This is the body of a wrist joint: 6,000 a year, 34 N m at peak, IP54.

Datum: where the joint axis (z, toward the cover) meets the side port's axis (x).
- Gear: 70 across, seated at z = -29, eight M3 on a 64 circle. The housing ends at z = -44.5, at 75 across.
- Shaft seal 17 x 23 x 3 behind the gear's seat. Bearing 17 x 26 x 5 from z = -24.5.
- Motor stator: 50 x 20 from z = -18, bonded.
- Rear plate: seated at z = 10, on a 50 mm spigot and four M3 on a 59 circle at 45°.
- Cover: a rim centred at z = 28, tilted 16° and rising toward the port.
- Port: rim at x = 48.5, 75 across. The next flange enters 71 bore by 5 deep. Ten M3 on a 62 circle, every 30° except on the line along z, and a notch for an M3 locating screw on that line, toward the cover.

Four wires go from the port to the cover's side, past the stator.

At 6,000 a year a die pays for this shape, so it is cast in A380. Only the seats, threads and port are machined, from 0.5 mm of stock.

The barrel is 77 across. A bulkhead divides it: the gear bolts to one side, and the shaft's seal and front bearing sit in its middle. Behind it a sleeve, 2.8 thick at its mouth, holds the stator. The space between sleeve and barrel is the wires' way up from a window in the port, and ribs across it carry the rear plate's studs. The eight gear holes break through the 5.5 thick floor of this space, so their screws go in with thread locker, which also seals the holes for IP54. The long core has 0.7° of draft.

The barrel's wall is 2.3 at the rim and 1.8 at its thinnest, where the drill for the two port threads nearest the cover runs into it. Even if it were 1.8 all round, the peak torque would shear it by only about 34,000 / (2π × 37² × 1.8) = 2.2 MPa, so casting sets the wall's thickness, not strength.

A solid port would cool slowly and turn porous. Pockets between ribs hollow it out, and the outer ribs are 6 wide to hold the M3 threads. A bead stiffens the slanted rim.

The model, in build123d:

```python
"""Small housing."""

import math
from collections import namedtuple
from types import SimpleNamespace
from build123d import *

PITCH = {2: 0.4, 2.5: 0.45, 3: 0.5, 4: 0.7, 5: 0.8, 6: 1, 8: 1.25}
LEAD = 0.5  # lead-in chamfer
STOCK, CORE_DRAFT = 0.5, 0.7  # die castings: what is left for machining, and the draft of the long core
RECESS = 5  # depth of a side port's pilot for the neighbour's flange
COUPLING_ANGLES = [a for a in range(0, 360, 30) if a % 180]  # ten screws in twelve places
LOCATOR = 3
LOCATOR_NOTCH = 4.2
SLANT = 16
BEAD = 1.2
PLATE = 8
PLATE_LIP = 1
SPACER_STUD = 3
SPACER_THREAD = 6
READER_BOARD = 1
TAIL_D = 19
CLUTCH_Z = 1
CLUTCH = 1
LINING = 0.5
WHEEL = 2
WHEEL_Z = CLUTCH_Z + CLUTCH + LINING
CLUTCH_TOP = WHEEL_Z + WHEEL + LINING + CLUTCH
READER_SPACER = 15
READER_CHIP = 0.9
AIR_GAP = 0.4
READER_SHIM = (3, 6, 0.5)
READER_Z = READER_SHIM[2] + READER_SPACER
OUTPUT_RING_Z = READER_Z + READER_BOARD + READER_CHIP + AIR_GAP
OUTPUT_HUB = (16, 4, 2.6)
CLUTCH_SHIM = (TAIL_D, 26, 0.8)  # DIN 988, picked from 0.4 to 1.2
WaveSpring = namedtuple("WaveSpring", "bore outside strip free fitted force")


def module_sizes(large):
    """Sizes of a joint module. Z runs from the output to the cap, X out of the side port, and the origin is where they cross."""
    def pick(for_large, for_small):
        return for_large if large else for_small

    m = SimpleNamespace(name=pick("Large", "Small"), large=large)
    m.barrel_d, m.port_d, m.blend = pick(117, 77), pick(115, 75), pick(2.5, 3)
    m.port, m.out, m.end, m.top, m.rim = pick(68.5, 48.5), pick(-72, -54), pick(-61, -44.5), pick(80.5, 60), pick(44, 28)
    m.crease = pick((-60.5, -28), (-41.5, -25))  # the saddle-shaped step: lowest and highest
    m.cap_wall, m.cap_edge, m.post_r, m.post_angles = pick(3, 2.6), pick(4, 2.5), pick(50, 31), pick((45, 135, 225, 315), (60, 180, 300))
    # Keyhole coupling
    m.screw, m.coupling_pcd, m.keyhole_d, m.twist = pick(4, 3), pick(100, 62), pick(8.5, 6.8), pick(8, 10)
    m.pilot_d, m.flange, m.band, m.coupling_thread = m.port_d - 4, pick(6.5, 6), pick(8.5, 7), pick(9, 7)
    m.hexagon, m.screw_lengths = pick((7, 2.8), (5.5, 2)), pick((14, 20, 35), (12, 16, 22))  # coupling, flange and reducer screws
    m.washer, m.gear_sink = pick((8, 0.8), (6, 0.6)), pick(1, 0)  # captive washer, and the spot face for the reducer's screws
    m.low_head = pick(2.8, 2)
    m.face, m.floor, m.pilot_play = m.out - RECESS, m.port - RECESS, pick(0.1, 0.05)
    m.rib, m.port_rings, m.pocket = pick(3, 2), pick((16, 19, 42, 45, 54), (13, 15, 26, 28, 34.5)), pick(36, 23)
    # Hat-type strain wave gear, size 25 or 14, with its crossed roller bearing
    m.ratio, m.rated, m.peak, m.speed = pick(121, 101), pick(83, 13.5), pick(207, 34), pick(150, 180)  # the torques are the gear's ratings
    m.gear_d, m.gear_front, m.gear_back, m.hat = pick(110, 70), pick(-62.5, -46), pick(-35, -29), pick(3, 2.5)
    m.gear_pcd, m.gear_angles = pick(102, 64), pick([15 + 30 * k for k in range(12)], [22.5 + 45 * k for k in range(8)])
    m.spline_d, m.spline_front, m.spline, m.mesh_d = pick(85, 50), pick(-69, -52.5), pick(9, 6), pick(62, 35.6)
    m.spline_pcd, m.spline_angles = pick(77, 44), pick([22.5 * k for k in range(16)], [a for a in range(0, 360, 30) if a % 90])
    m.roller, m.roller_pcd, m.rollers, m.roller_z = pick(6, 3.5), pick(87, 52), 36, pick(-46, -36.5)
    m.output_seal, m.flange_hub_d = pick((95, 4), (58, 3)), pick(88, 52.5)
    m.spline_o_ring, m.hat_o_ring = pick(66, 37), pick(94, 56)  # their bores; both lie inside the screws
    m.cam_bore, m.cam_af, m.cam_z, m.cam_hub = pick(22, 16), pick(20, 15), pick(-63, -47.5), pick(14, 9.5)
    m.cam_clip = pick((21, 1.2), (15.2, 1))  # DIN 471 groove and thickness
    # Frameless motor, its bearings and its seal
    m.stator_d, m.stator_bore, m.stack_z, m.stack, m.winding = pick(88, 50), pick(50, 30), pick(-20, -18), pick(40, 20), pick(7, 4)
    m.rotor_bore, m.lead_angle = pick(38, 22), pick(180, 158)
    m.seal, m.front_bearing, m.rear_bearing = pick((25, 32, 4), (17, 23, 3)), pick((25, 37, 7), (17, 26, 5)), pick((25, 37, 7), (20, 32, 7))
    m.front_z, m.bulkhead, m.sleeve = m.gear_back + pick(6, 4.5), pick((5, 6.5), (4, 5.5)), 2.8
    m.gear_thread = pick(10, 7.5)
    m.deck = m.top - 42  # upper face of the rear plate
    # With its room 0.5 too long the bearings' spring still gives 175 or 65 N, over the cam's thrust at peak torque of 166 or 49 N
    m.bearing_spring = pick(WaveSpring(30.5, 36.5, 0.6, 4.7, 2, 215), WaveSpring(26.5, 31.5, 0.4, 4.7, 2, 80))
    m.clutch_spring = pick(WaveSpring(20, 26, 0.35, 4, 1.5, 130), WaveSpring(20, 26, 0.2, 4, 1.5, 24))
    m.seat, m.rear_z = m.deck - PLATE, m.deck - PLATE_LIP - m.bearing_spring.fitted - m.rear_bearing[2]
    m.clip_z = m.deck + CLUTCH_TOP + m.clutch_spring.fitted + CLUTCH_SHIM[2]
    m.plate_d, m.board_d = m.barrel_d - pick(9, 8), m.barrel_d - pick(11, 10)
    m.spacer_r, m.spacer_angles = pick(48.5, 29.5), pick(range(30, 360, 60), range(45, 360, 90))
    m.lead_r, m.plug_r, m.plug_notch, m.bus_r = pick(36, 21), pick(42, 25), pick(15, 12), m.stator_d / 2 + pick(7.5, 7)
    m.rim_sockets = pick([(28, -3, 270), (28, 12, 0)], [(17, -2, 270), (16, 8, 0)])  # power and bus, for the wires from the side port
    m.hub_sockets = pick([(16, 20, 180), (-10, -30, 90)], [(9, 18, 180), (-9, -17, 90)])  # and for those from the wire tube
    m.motor_socket_r, m.lead_notch = pick(19.5, 13.8), pick((46, 14), (31, 9))  # the radius and width of the notch for the motor's leads
    m.amps, m.bush_bore = pick(9.5, 2), pick(5, 4)  # the motor's rated current, and the bore that the four wires slide through
    m.feed, m.fuse = pick("+48V", "FEED"), pick(16, 6.3)  # the large boards hang on the cabinet's fuse; a small one has its own behind its inlet
    m.hub_wires, m.rim_wires, m.port_wire, m.motor_wire = pick((43, 43, 152), (39, 31, 112)), pick((69, 71), (64, 61)), pick(51, 30), pick(50, 48)  # free lengths
    m.tube = m.deck + OUTPUT_RING_Z + OUTPUT_HUB[1] - m.face
    return m


SMALL = module_sizes(False)


def tan(degrees):
    return math.tan(math.radians(degrees))


def polar(r, degrees):
    return r * math.cos(math.radians(degrees)), r * math.sin(math.radians(degrees))


def circle_of(pcd, angles):
    return [polar(pcd / 2, a) for a in angles]


def outline(profile):
    """Corners (radius, z) of a turned profile that is given as (diameter, z) or (diameter, z, chamfer)."""
    corners, points = [Vector(p[0] / 2, p[1]) for p in profile], []
    for k, (corner, given) in enumerate(zip(corners, profile)):
        neighbours = (corners[k - 1], corners[(k + 1) % len(corners)])
        points += [corner + (n - corner).normalized() * given[2] for n in neighbours] if len(given) > 2 else [corner]
    return [(p.X, p.Y) for p in points]


def section(profile, radius=0, rounded=()):
    """Half section of a round piece, with the corners numbered in rounded filleted."""
    with BuildSketch(Plane.XZ) as sketch:
        Polygon(*outline(profile), align=None)
        for k in rounded:
            fillet(sketch.vertices().sort_by_distance((profile[k][0] / 2, profile[k][1], 0))[0], radius)
    return sketch.sketch


def drill_depth(thread, pitch):
    return thread + 3 * pitch


def tapped(size, thread, pitch=None):
    """What drill and tap take out of a hole that runs down from z = 0; only the gear's eight break through."""
    pitch = pitch or PITCH[size]
    core, depth = size - pitch, drill_depth(thread, pitch)
    with BuildPart() as hole:
        revolve(section([(0, 0), (size, 0), (size, -thread), (core, -thread), (core, -depth), (0, -depth - core / 2 * tan(20))]), Axis.Z)
    return hole.part


def holes(hole, face, points=((0, 0),)):
    """A pattern of one hole at these points of a face."""
    return [face.location * Pos(*p) * hole for p in points]


def top(z):
    return Plane.XY.offset(z)


def underside(z):
    return Plane((0, 0, z), (1, 0, 0), (0, 0, -1))


def side(x, z=0):
    """A face that looks along +X, with its own x upward."""
    return Plane((x, 0, z), (0, 0, 1), (1, 0, 0))


def rim_plane(m, lift=0):
    return Plane((0, 0, m.rim + lift), (1, 0, tan(SLANT)), (-tan(SLANT), 0, 1))


def locator_notch(m, rim):
    with BuildPart() as notch:
        with BuildSketch():
            with Locations((m.port_d / 2, 0)):
                Rectangle(8, LOCATOR)
        extrude(amount=-LOCATOR_NOTCH)
    return holes(notch.part, rim)


def port_cuts(m, rim):
    """Machining of a port whose rim is that plane: face, pilot, ten threads and the locating screw's notch."""
    with BuildPart() as pilot:
        revolve(section([(0, -RECESS), (m.pilot_d, -RECESS), (m.pilot_d, 0, 0.3), (m.port_d + 8, 0), (m.port_d + 8, 2), (0, 2)]), Axis.Z)
    return holes(pilot.part, rim) + holes(tapped(m.screw, m.coupling_thread), rim.offset(-RECESS), circle_of(m.coupling_pcd, COUPLING_ANGLES)) + locator_notch(m, rim)


def housing_skin(m):
    """The outside as cast: barrel, blended side port, saddle-shaped step and the bead at the slanted rim."""
    r, (low, high) = m.barrel_d / 2, m.crease
    with BuildPart() as step:
        with BuildSketch(Plane.YZ):
            with BuildLine():
                ThreePointArc((-r, high), (0, low), (r, high))
                Polyline((r, high), (r + 2, high + 2), (r + 2, m.end - 5), (-r - 2, m.end - 5), (-r - 2, high + 2), (-r, high))
            make_face()
            scale(by=(1.01, 1, 1), about=(0, 0, 0))
        extrude(amount=r + 2, both=True)
        Cylinder(m.port_d / 2, 4 * r, mode=Mode.SUBTRACT)
    with BuildPart() as bead:
        Cylinder(r + BEAD, 4 * r)
        split(bisect_by=rim_plane(m, -3), keep=Keep.TOP)
        split(bisect_by=rim_plane(m), keep=Keep.BOTTOM)
        for k, size in ((-1, 0.3), (0, 1.8)):
            chamfer(bead.faces().filter_by(GeomType.PLANE).sort_by(Axis.Z)[k].edges(), size)
    with BuildPart() as skin:
        Cylinder(r, 4 * r, rotation=(0, 0, 180))
        with BuildSketch(side(0)):
            Circle(m.port_d / 2)
        extrude(amount=m.port + STOCK)
        fillet(skin.edges().filter_by(GeomType.BSPLINE), m.blend)
        add(bead.part)
        split(bisect_by=rim_plane(m), keep=Keep.BOTTOM)
        split(bisect_by=top(m.end - STOCK), keep=Keep.TOP)
        add(step.part, mode=Mode.SUBTRACT)
    return skin.part


def land_d(m):
    return m.seal[1] - 2


def gear_room(m):
    """What the die leaves open for the reducer"""
    mouth, floor, hole = m.gear_d - STOCK, m.gear_back - STOCK, land_d(m) - 2 * STOCK
    with BuildPart() as room:
        revolve(section([(0, m.end - 1), (mouth, m.end - 1), (mouth - 2 * (floor - m.end) * tan(1.5), floor), (hole + 0.5, floor), (hole, m.front_z), (0, m.front_z)], 1, [2]), Axis.Z)
    return room.part


def motor_room(m):
    """What the die leaves open behind the bulkhead: the stator's sleeve, and round it a ribbed wire way"""
    def drafted(d, start, z):
        return d + 2 * (z - start) * tan(CORE_DRAFT), z

    crown, mouth, hub = m.seat + STOCK, m.rim + m.barrel_d / 2 * tan(SLANT) + 2, m.front_z + m.front_bearing[2] + STOCK
    inner_floor, outer_floor = (m.gear_back + t for t in m.bulkhead)
    wall, sleeve, bore, seat = m.barrel_d - 4.6, m.stator_d + 2 * m.sleeve, m.stator_d - STOCK, m.front_bearing[1]
    with BuildPart() as room:
        revolve(section([(0, m.front_z), (land_d(m) - 2 * STOCK, m.front_z), (land_d(m) - STOCK, m.front_z + STOCK), (seat - 1, m.front_z + STOCK), (seat - STOCK, hub),
                         (seat + 5, hub), (seat + 5.6, inner_floor), (m.stator_d - 3.6, inner_floor), (m.stator_d - 3, m.stack_z + STOCK),
                         drafted(bore, crown, m.stack_z + STOCK), (bore, crown), (sleeve, crown), (drafted(sleeve, outer_floor, crown)[0], outer_floor),
                         drafted(wall, mouth, outer_floor), (wall, mouth), (0, mouth)], 0.8, [6, 7, 12, 13]), Axis.Z)
        with BuildSketch(top(outer_floor - 1)):
            with PolarLocations(m.stator_d / 2 + 8, len(m.spacer_angles), m.spacer_angles[0]):
                Rectangle(14, 5.8 + 2 * (m.seat - outer_floor) * tan(CORE_DRAFT))
        extrude(amount=m.seat - outer_floor - 0.5, taper=CORE_DRAFT, mode=Mode.SUBTRACT)
        with Locations(*[(*p, m.seat - 2) for p in circle_of(2 * m.spacer_r, m.spacer_angles)]):
            Cone(2.8, 2.65, 2 + STOCK, align=(Align.CENTER, Align.CENTER, Align.MIN), mode=Mode.SUBTRACT)
    return room.part


def port_room(m):
    """What the die leaves open in the side port: pilot, two rings of pockets between ribs, and the wire window."""
    centre, *rings = m.port_rings
    inward = Plane((m.floor + STOCK, 0, 0), (0, 0, 1), (-1, 0, 0))
    with BuildPart() as room:
        for inner, outer, rib in ((*rings[:2], m.rib), (*rings[2:], 2 * m.screw)):
            with BuildSketch(inward) as pockets:
                Circle(outer)
                Circle(inner, mode=Mode.SUBTRACT)
                with PolarLocations(outer / 2, 12):
                    Rectangle(outer + 2, rib, mode=Mode.SUBTRACT)
                fillet(pockets.vertices(), 1.5)
            extrude(amount=m.pocket, taper=1)
        with BuildSketch(inward):
            Circle(centre)
        extrude(amount=m.pocket, taper=2)
        Cylinder(m.barrel_d / 2, 2 * m.barrel_d, rotation=(0, 0, 180), mode=Mode.SUBTRACT)
        with BuildSketch(inward):
            with Locations((9, 0)):
                RectangleRounded(30, 11, 4)
        extrude(amount=11.5, taper=2)
        with BuildSketch(inward.offset(-RECESS - 1)):
            Circle((m.pilot_d - STOCK) / 2)
        extrude(amount=RECESS + 1, taper=2)
    return room.part


m = SMALL

seal_d, seal = m.seal[1:]
seat_d, hub = m.front_bearing[1], m.front_z + m.front_bearing[2]
with BuildPart() as part:
    add(housing_skin(m))
    add([gear_room(m), motor_room(m)], mode=Mode.SUBTRACT)
    # Seats of the reducer, the shaft seal, the front bearing, the stator and the rear plate
    revolve(section([(0, m.end - 1), (m.barrel_d, m.end - 1), (m.barrel_d, m.end), (m.gear_d, m.end, LEAD), (m.gear_d, m.gear_back), (seal_d, m.gear_back, LEAD),
                     (seal_d, m.gear_back + seal), (land_d(m), m.gear_back + seal), (land_d(m), m.front_z), (seat_d, m.front_z), (seat_d, hub, LEAD),
                     (seat_d + 8, hub), (seat_d + 8, m.stack_z), (m.stator_d, m.stack_z), (m.stator_d, m.seat, LEAD),
                     (2 * m.spacer_r + 9, m.seat), (2 * m.spacer_r + 9, m.seat + 1), (0, m.seat + 1)]), Axis.Z, mode=Mode.SUBTRACT)
    add(holes(tapped(m.screw, m.gear_thread), underside(m.gear_back), circle_of(m.gear_pcd, m.gear_angles))
        + holes(tapped(SPACER_STUD, SPACER_THREAD), top(m.seat), circle_of(2 * m.spacer_r, m.spacer_angles)) + port_cuts(m, side(m.port)), mode=Mode.SUBTRACT)
    add(port_room(m), mode=Mode.SUBTRACT)

result = part.part
```
